Two spring contacts press on the terminals of a 9 V-size battery inside a prosthetic hand. They need an insulating carrier that can be wired on the bench and then dropped into the case.

The case has a slot for it: 3.2 mm thick, 25.4 mm long, 15.1 mm deep. The terminals are 12.7 mm apart, centred on the slot's length, and face its broad side.

Each contact is a hairpin of 0.2 mm strip, 6 mm wide. The first 6 mm of its fixed leg has wings, 9 mm across; the rest must flex freely toward the battery. A lead is soldered through a hole 2 mm from the winged end and leaves on the side away from the battery.

The battery presses each contact back with about 3 N. Make 100 a year.

The carrier must grip only the wings and leave the rest of each hairpin free. It is a 3 × 14.9 × 25 mm block, printed in ABS with the slots standing upright, so that they need no support inside.

Each contact gets a T-slot. The wings slide into a gap 0.45 mm thick and 9.2 mm wide, which ends 6.1 mm down and sets the depth. A channel 6.8 mm wide is open to the battery over the whole height, and there the 6 mm leaf can move.

Behind the contact, 1.5 mm of wall takes the 3 N. In front, lips about 1 mm thick keep the wings in. A notch 2.5 mm wide through the wall behind each solder point lets lead and solder through. It is open to the top edge, so that the contact slides in with its lead already soldered on. A round hole of that width would leave 0.85 mm of wall above it, and the strip, with only 0.25 mm of room in its gap, couldn't bring lead and solder past that. Soldering it in place would soften the ABS, which gives way at about 100 °C.

At 12.7 mm pitch, 3.5 mm of plastic stays between the two slots. The block's ends are chamfered 0.3 mm to start in the case.

CAD program (CadQuery, mm):

```python
"""Contact holder, drawn where it sits in the hand, so the origin lies outside it.

The battery is toward -X, and Z runs along the 25 mm length. The contacts slide in from +Y, which is the top: turn +Y up to print.
"""

import cadquery as cq

TERMINAL_PITCH = 12.7
HOLDER_X, HOLDER_Y, HOLDER_HALF = (-19.4, -16.4), (21, 35.9), 12.5
CONTACT_SLOT = 0.45
CONTACT_X = -17.9
CONTACT_BASE_W, CONTACT_LEAF_W, CONTACT_Y, CONTACT_BASE_L = 9, 6, (19.6, 35.8), 6
CONTACT_HOLE_AT = 2


def block(x, y, z):
    """A box between two values of each axis."""
    size = [abs(b - a) for a, b in (x, y, z)]
    return cq.Workplane("XY", origin=(min(x), min(y), min(z))).box(*size, centered=False)


def make_contact_holder():
    part = block(HOLDER_X, HOLDER_Y, (-HOLDER_HALF, HOLDER_HALF)).faces("|Z").edges().chamfer(0.3)
    for z in (TERMINAL_PITCH / 2, -TERMINAL_PITCH / 2):  # a T-slot for each contact, and a notch down which its soldered lead slides
        part = (
            part
            .cut(block((CONTACT_X - CONTACT_SLOT, CONTACT_X), (CONTACT_Y[1] - CONTACT_BASE_L, HOLDER_Y[1]), (z - CONTACT_BASE_W / 2 - 0.1, z + CONTACT_BASE_W / 2 + 0.1)))
            .cut(block((HOLDER_X[0], CONTACT_X), HOLDER_Y, (z - CONTACT_LEAF_W / 2 - 0.4, z + CONTACT_LEAF_W / 2 + 0.4)))
            .cut(block(HOLDER_X, (CONTACT_Y[1] - CONTACT_HOLE_AT - 1.25, HOLDER_Y[1]), (z - 1.25, z + 1.25)))
        )
    return part


result = make_contact_holder()
```
